- Heat-spreading plate between a removable block and a thermoelectric module, and the watertight floor of the block's bay.
- Datum: plate centre; y negative is the front.
- Above: a block 71 x 47 mm, held by M3 screws entering 5.5 mm at (−24.5, 12) and (24.5, −12). A plastic wall, 73 x 49 mm inside, stands round it and is sealed to the plate.
- Below: a module 40 x 40 x 4 mm, to be located. M4 screws at (±28, 0) enter 5.9 mm and pull 750 N each. Bow over the module: under 0.02 mm.
- Also to house: a temperature probe 3 x 18 mm and a cut-out 15 x 7 x 3.5 mm, both with leads to the front, outside the bay.
- Room: 78 x 54 mm, inside foam.
- 0 to 100 °C, 120 °C in a fault; condensation.
- Quantity: 4,000 a year.

The floor has to stay shut although screws enter from both sides. So all four threads are blind: 7 mm of thread in holes 8.8 mm deep, which in a 10 mm plate leaves 1.2 mm of metal.

That thickness also keeps the plate flat. The screws bend it with 750 x 18 = 13,500 N mm, for a bow of about 0.01 mm over the module's half-width. At 6 mm thick it would be about five times that.

I mill it from 6061 flat bar, 75 x 51 mm, which gives the plastic wall a 1 mm ledge. Both faces are machined flat. A nest 0.5 mm deep and 40.4 mm square locates the module, with round reliefs so that its corners seat.

The probe goes into a 3.1 mm bore from the front edge, ending over the module. The cut-out lies in a pocket underneath, in the front corner without a block screw.

CAD program (FreeCAD, mm):

```python
"""Seat. The origin is the centre of its underside; z points up to the block."""

from math import radians, tan
import FreeCAD as App
import Part
from FreeCAD import Vector

POINT = 118
FIXINGS = [(-24.5, 12), (24.5, -12)]
SEAT_W = 75
SEAT_D = 51
SEAT_T = 10
NEST_W, NEST_DEPTH, RELIEF_AT, RELIEF_D = 40.4, 0.5, 18.3, 6  # locates the module under the seat
CLAMPS = [(-28, 0), (28, 0)]
M3_CORE, M4_CORE, SEAT_THREAD, SEAT_DRILLED, CARBIDE_POINT = 2.5, 3.3, 7, 8.8, 140  # blind threads, so that the bay's floor is shut
SENSOR_Z = 4
SENSOR_BORE = 3.1
SENSOR_DEPTH = 19.5
CUTOUT_X = -28
CUTOUT_T = 3.5
POCKET_W = 7.4
POCKET_L = 19
UP = App.Placement(Vector(0, 0, SEAT_T), App.Rotation())
FLIP = App.Placement(Vector(0, 0, 0), App.Rotation(Vector(1, 0, 0), 180))


def drilled(d, depth, point=POINT):
    """A drilled hole from z = 0 down to the depth of its tip."""
    cone = d / 2 / tan(radians(point / 2))
    bore = Part.makeCylinder(d / 2, depth - cone, Vector(0, 0, cone - depth))
    tip = Part.makeCone(0, d / 2, cone, Vector(0, 0, -depth))
    return bore.fuse(tip)


seat = Part.makeBox(SEAT_W, SEAT_D, SEAT_T, Vector(-SEAT_W / 2, -SEAT_D / 2, 0))

for face, spots, d, core in ((UP, FIXINGS, 3, M3_CORE), (FLIP, CLAMPS, 4, M4_CORE)):
    for x, y in spots:
        place = (face * App.Placement(Vector(x, y, 0), App.Rotation())).toMatrix()
        thread = Part.makeCylinder(d / 2, SEAT_THREAD, Vector(0, 0, -SEAT_THREAD))
        seat = seat.cut(drilled(core, SEAT_DRILLED, CARBIDE_POINT).transformed(place))
        seat = seat.cut(thread.transformed(place))

nest = Part.makeBox(NEST_W, NEST_W, NEST_DEPTH, Vector(-NEST_W / 2, -NEST_W / 2, 0))
reliefs = [
    Part.makeCylinder(RELIEF_D / 2, NEST_DEPTH, Vector(x, y, 0))
    for x in (-RELIEF_AT, RELIEF_AT)
    for y in (-RELIEF_AT, RELIEF_AT)
]
seat = seat.cut(nest.multiFuse(reliefs).removeSplitter())

# The cutout is open at the front and round at its inner end
r = POCKET_W / 2
front = -SEAT_D / 2
end = front + POCKET_L
left = Vector(CUTOUT_X - r, end - r, 0)
right = Vector(CUTOUT_X + r, end - r, 0)
sides = Part.makePolygon([right, Vector(CUTOUT_X + r, front, 0), Vector(CUTOUT_X - r, front, 0), left])
arc = Part.Arc(left, Vector(CUTOUT_X, end, 0), right).toShape()
cutout = Part.Face(Part.Wire(sides.Edges + [arc]))
seat = seat.cut(cutout.extrude(Vector(0, 0, CUTOUT_T)))

sensor = App.Placement(Vector(0, -SEAT_D / 2, SENSOR_Z), App.Rotation(Vector(1, 0, 0), 90))
seat = seat.cut(drilled(SENSOR_BORE, SENSOR_DEPTH).transformed(sensor.toMatrix()))

result = seat.removeSplitter()
Part.show(result)
```
